When a large motor is switched onto a generator, the rotor swings about its steady position. Conductors along the pole faces, joined at their ends, damp this swing; design one such conductor. It lies in a 6.5 mm hole through a 260 mm long laminated core, at a radius of 92 mm, and passes through a 3 mm copper end segment with the same hole at each face of the core. It must make a sound electrical joint with both segments. The rotor turns at 1,500 rpm. A set has 16, so 6,400 are needed a year.

The bar works by the current induced in it, so low resistance matters most, and I use ETP copper like the segments. Round rod needs no shaping: it is sawn to length and tumbled to remove the burrs.

A diameter of 6.35 mm leaves 0.15 mm in the hole. The bar slides through 260 mm of stacked laminations, and the gap is narrow enough to draw in solder at the segments. The length is 270 mm, so each end stands 5 mm out of the core. That takes it through the segment with about 2 mm left over for a solder fillet.

Strength is no concern. The bar weighs 0.077 kg, and at 1,500 rpm it presses outward with 0.077 × 157² × 0.092 = 175 N, spread along the whole hole.

The part in build123d (millimetres):

```python
"""Damper bar. Lies in a pole's shoe; with the segments it damps the rotor's swing under a sudden load."""

from build123d import *

PX = (1, 0, 0)
PY = (0, 1, 0)
UP = (0, 0, 1)
CORE_L = 260
DAMPER_D = 6.35
DAMPER_L = CORE_L + 10


def point(location, x=0, y=0, z=0):
    return (location * Pos(x, y, z)).position


def way(location, direction):
    return point(location, *direction) - point(location)


def disc(diameter, middle=(0, 0), bore=0):
    plane = Plane((*middle, 0))
    return Face(Wire.make_circle(diameter / 2, plane), [Wire.make_circle(bore / 2, plane)] if bore else [])


def pad(sketch, axis, start, end, where=Location(), mode=Mode.ADD):
    """Extrudes sketches along an axis. Their u and v are y and z for X, x and z for Y, x and y for Z."""
    plane, direction = {"X": (Plane.YZ.offset(start), PX), "Y": (Plane.XZ.offset(-start), PY), "Z": (Plane.XY.offset(start), UP)}[axis]
    faces = [where * plane.location * face for face in (sketch if isinstance(sketch, list) else [sketch])]
    extrude(faces, amount=end - start, dir=way(where, direction), mode=mode)


diameter = DAMPER_D
length = DAMPER_L

with BuildPart() as bar:
    pad(disc(diameter), "X", -length / 2, length / 2)

result = bar.part
```
